- Job: join one solid copper wire to a circuit board, cutting through its insulation as the wire is pushed on. No stripping, no solder.
- Datum: the board's back face; heights above it in mm.
- Wire: copper of 0.51 to 0.57 in a core of 1.1 to 1.45, pushed straight down. It comes to rest with its axis at 4.3.
- Board: 1.6 thick, plated hole of 1.15 ±0.05. At least 1 is free beyond its front.
- Room: a pocket in the wire's carrier, 2.1 x 0.7, reaches 5.8. Lower down, the surrounding slot is 0.6 thick; it is 3.0 wide at its foot and 2.95 at 1.5, then narrows to 2.1 at 3.4.
- Current 0.5 A; indoors, -10 to +60 °C.
- Eight in each jack: 4,000,000 a year.

Two tines with a 0.35 slot pinch the copper. A 0.51 wire spreads them by 0.16, or 0.08 each. The slot runs from 1.3 to about 4.7 above the board, so the wire at 4.3 lies in its parallel part, below the wider mouth that cuts the insulation. The fork narrows from 2.8 at its root to 1.7 at its tip, so the tines bend along their length.

The tail is a needle's eye, 1.29 wide. Over its corners it measures √(1.29² + 0.4²) = 1.35, so it is squeezed by 0.15 in the loosest hole and 0.25 in the tightest. Its solid ends measure 1.08 over the corners and pass even a 1.10 hole, so only the two bowed legs press on the plating.

It is a flat stamping from phosphor bronze strip 0.4 thick, which is springy and, at about 15% of copper's conductivity, conducts well enough for 0.5 A over these few millimetres, with tin over nickel.

The model, in CadQuery:

```python
"""IDC. Its tail is a needle's eye, drawn as stamped: the solid ends pass the board's hole, which squeezes the two bowed legs"""

import cadquery as cq

IDC_T, IDC_W, IDC_TIP_W, IDC_L, IDC_TAPER, IDC_SLOT, IDC_SLOT_L, IDC_MOUTH = 0.4, 2.8, 1.7, 5.6, (1.5, 3.7), 0.35, 4.3, 0.8
EYE_W, EYE_NECK, EYE_L, EYE_SLOT, IDC_TAIL, IDC_HEEL = 1.3, 1, 2, 0.4, 2.6, 0.8


def both_sides(half):
    """The points of a symmetric outline, from those of its right half."""
    return half + [(-p[0], *p[1:]) for p in reversed(half)]


def outline(points, thickness):
    """A polygon, extruded; a third number rounds that corner."""
    plate = cq.Workplane("XY").polyline([p[:2] for p in points]).close().extrude(thickness)
    for u, v, radius in [p for p in points if len(p) == 3]:
        plate = plate.edges(cq.selectors.NearestToPointSelector((u, v, thickness / 2))).fillet(radius)
    return plate


def idc_outline():
    """The right half of a fork: its tail and tapered flank, then its point, the mouth that cuts the insulation and the slot that grips the copper."""
    neck, root, edge, slot = EYE_NECK / 2, IDC_W / 2, IDC_TIP_W / 2, IDC_SLOT / 2
    tail = [(0.25, -IDC_TAIL), (neck, -EYE_L), (EYE_W / 2, -EYE_L / 2, 0.5), (neck, 0)]
    flank = [(neck + 0.3, 0), (root, IDC_HEEL), (root, IDC_TAPER[0]), (edge, IDC_TAPER[1]), (edge, IDC_L - IDC_MOUTH / 2)]
    return tail + flank, [(edge - 0.15, IDC_L), (edge - 0.35, IDC_L), (slot, IDC_L - IDC_MOUTH, 0.5), (slot, IDC_L - IDC_SLOT_L, 0.15)]


flank, mouth = idc_outline()
eye = cq.Workplane("XY").center(0, -EYE_L / 2).slot2D(EYE_L, EYE_SLOT, 90).extrude(IDC_T)

result = outline(both_sides(flank + mouth), IDC_T).cut(eye)
```
